Carries batteries and electronics in the round hull of an underwater vehicle. Datum: the front face of two lugs; forward positive, heights from the hull's axis.
- Lugs: M6 threads 112 to each side, 44 above and below the axis. Screws go in from the front.
- Two batteries, 181 wide, 77 high and 167 long, end to end from −60 to 274, as low as possible. They vary by 2.
- Free radius: 131 from −31 to 0; 139 at 274. From −18 to 0 the lugs leave 104 to each side.
- Two channels, 184 wide, sit across the top with M4 nuts in their sides: at 30, 145 and 255, height 12; at 30 and 195, height 41.
- Slotted lead plates hang underneath on M5 studs 60 apart, centred at 50 and 200.
- All in all 21 kg, centred at about 110. Dry. Five a year.

One sheet bent to a trough does the whole job, and laser and press brake need no tooling for five a year. It is 5052, 3 mm, which bends well.

The channels ask for 184 inside, which leaves the batteries 1.5 a side for foam. The floor lies at −88. Its outer corners then reach radius 129 and pass the 131 opening; any lower, they would soon touch.

Ears bent out from the walls lie on the lugs. Behind them the walls drop to −62, because the ears take that sheet. The load hangs forward of the ears: 21 × 9.81 × 0.11 = 23 N m, or 129 N a screw over the 88 between them. That bends an ear with about 129 × 17 / 81 = 27 MPa.

At each end a tab 90 wide stands up as a stop, 3.5 off the battery, for foam. The floor has four stud holes for the lead. Six 48 mm holes in the walls save about 0.09 kg.

CAD program (CadQuery, mm):

```python
"""Forward tray.

x runs forward from a hull joint, and the front face of the lugs lies at x = 130; z counts from the hull's axis.
"""

import cadquery as cq

RING_X = 105
MAIN_LONG = 25
LUG_BOLT_Y = 112
LUG_BOLT_Z = 44
SHEET, BEND_R = 3, 3
BATTERY_WIDE = 181
SIDE_PLAY, STOP_PLAY = 1.5, 3.5  # round the batteries, which vary by 2; foam takes it up
TRAY_HALF, FLOOR_Z, WALL_TOP, LOW_WALL, EAR_Y, STOP_HALF, STOP_HIGH = BATTERY_WIDE / 2 + SIDE_PLAY, -88, 54, -62, 121, 45, 26
FORWARD_BAY = (70, 404)
DECK_BOLT_Z = 12
SHELF_BOLT_Z = 41
FORWARD_DECK_BOLTS = (160, 275, 385)
COMPUTER_SHELF_BOLTS = (160, 325)
WEIGHT_X = (330, 180)
WEIGHT_STUDS = 60

CLEAR = {4: 4.5}

LUG_BOLTS = [(y, z) for y in (-LUG_BOLT_Y, LUG_BOLT_Y) for z in (-LUG_BOLT_Z, LUG_BOLT_Z)]
OUTER_BEND = BEND_R + SHEET
STOP_NECK = 3
EAR_HALF, EAR_HOLE = WALL_TOP, 7
STUD_HOLE = 5
STUD_X = [x + s * WEIGHT_STUDS / 2 for x in WEIGHT_X for s in (-1, 1)]
WINDOWS = (200, 270, 340)
WINDOW_Z, WINDOW_D = -42, 48

inset = BEND_R + STOP_NECK - STOP_PLAY
a, b = FORWARD_BAY[0] + inset, FORWARD_BAY[1] - inset
ear_face = RING_X + MAIN_LONG  # the face that lies on the lugs
root = ear_face + OUTER_BEND  # where the ear's bend starts
neck = root + 4
under = FLOOR_Z - SHEET
outside = TRAY_HALF + SHEET

# Floor and walls: the side outline, run across the tray and hollowed
inside = (
    cq.Workplane("XY", origin=((a + b) / 2, 0, FLOOR_Z))
    .box(b - a + 2, 2 * TRAY_HALF, WALL_TOP - FLOOR_Z + 1, centered=(True, True, False))
    .edges("|X and <Z")
    .fillet(BEND_R)
)
sheet = (
    cq.Workplane("XZ")
    .polyline([
        (a, under), (a, LOW_WALL), (neck, LOW_WALL),
        (neck, -EAR_HALF), (root, -EAR_HALF), (root, EAR_HALF),
        (b - 30, WALL_TOP), (b, WALL_TOP - 30), (b, under),
    ])
    .close()
    .extrude(outside, both=True)
    .edges("|X and <Z")
    .fillet(OUTER_BEND)
    .cut(inside)
)

# Ears, bent outward from the walls
ear = (
    cq.Workplane("XY")
    .moveTo(ear_face, EAR_Y)
    .lineTo(ear_face, TRAY_HALF + OUTER_BEND)
    .tangentArcPoint((root, TRAY_HALF), relative=False)
    .lineTo(neck, TRAY_HALF)
    .lineTo(neck, outside)
    .lineTo(root, outside)
    .tangentArcPoint((ear_face + SHEET, TRAY_HALF + OUTER_BEND), relative=False)
    .lineTo(ear_face + SHEET, EAR_Y)
    .close()
    .extrude(EAR_HALF, both=True)
)
sheet = sheet.union(ear).union(ear.mirror("XZ"))

# Stops, bent up from the floor's ends
bend_x, bend_z = b + STOP_NECK, under + OUTER_BEND
stop = (
    cq.Workplane("XZ")
    .moveTo(b, under)
    .lineTo(bend_x, under)
    .tangentArcPoint((bend_x + OUTER_BEND, bend_z), relative=False)
    .lineTo(bend_x + OUTER_BEND, bend_z + STOP_HIGH)
    .lineTo(bend_x + BEND_R, bend_z + STOP_HIGH)
    .lineTo(bend_x + BEND_R, bend_z)
    .tangentArcPoint((bend_x, FLOOR_Z), relative=False)
    .lineTo(b, FLOOR_Z)
    .close()
    .extrude(STOP_HALF, both=True)
)
sheet = sheet.union(stop).union(stop.mirror("YZ", ((a + b) / 2, 0, 0)))

# Holes
wall_bolts = [(x, DECK_BOLT_Z) for x in FORWARD_DECK_BOLTS] + [(x, SHELF_BOLT_Z) for x in COMPUTER_SHELF_BOLTS]
bolt_holes = cq.Workplane("XZ").pushPoints(wall_bolts).circle(CLEAR[4] / 2).extrude(outside + 1, both=True)
windows = (
    cq.Workplane("XZ")
    .pushPoints([(x, WINDOW_Z) for x in WINDOWS])
    .circle(WINDOW_D / 2)
    .extrude(outside + 1, both=True)
)
lug_holes = (
    cq.Workplane("YZ", origin=(ear_face - 1, 0, 0))
    .pushPoints(LUG_BOLTS)
    .circle(EAR_HOLE / 2)
    .extrude(SHEET + 2)
)
stud_holes = (
    cq.Workplane("XY", origin=(0, 0, under - 1))
    .pushPoints([(x, 0) for x in STUD_X])
    .circle(STUD_HOLE / 2)
    .extrude(SHEET + 2)
)

result = sheet.cut(bolt_holes).cut(windows).cut(lug_holes).cut(stud_holes)
```
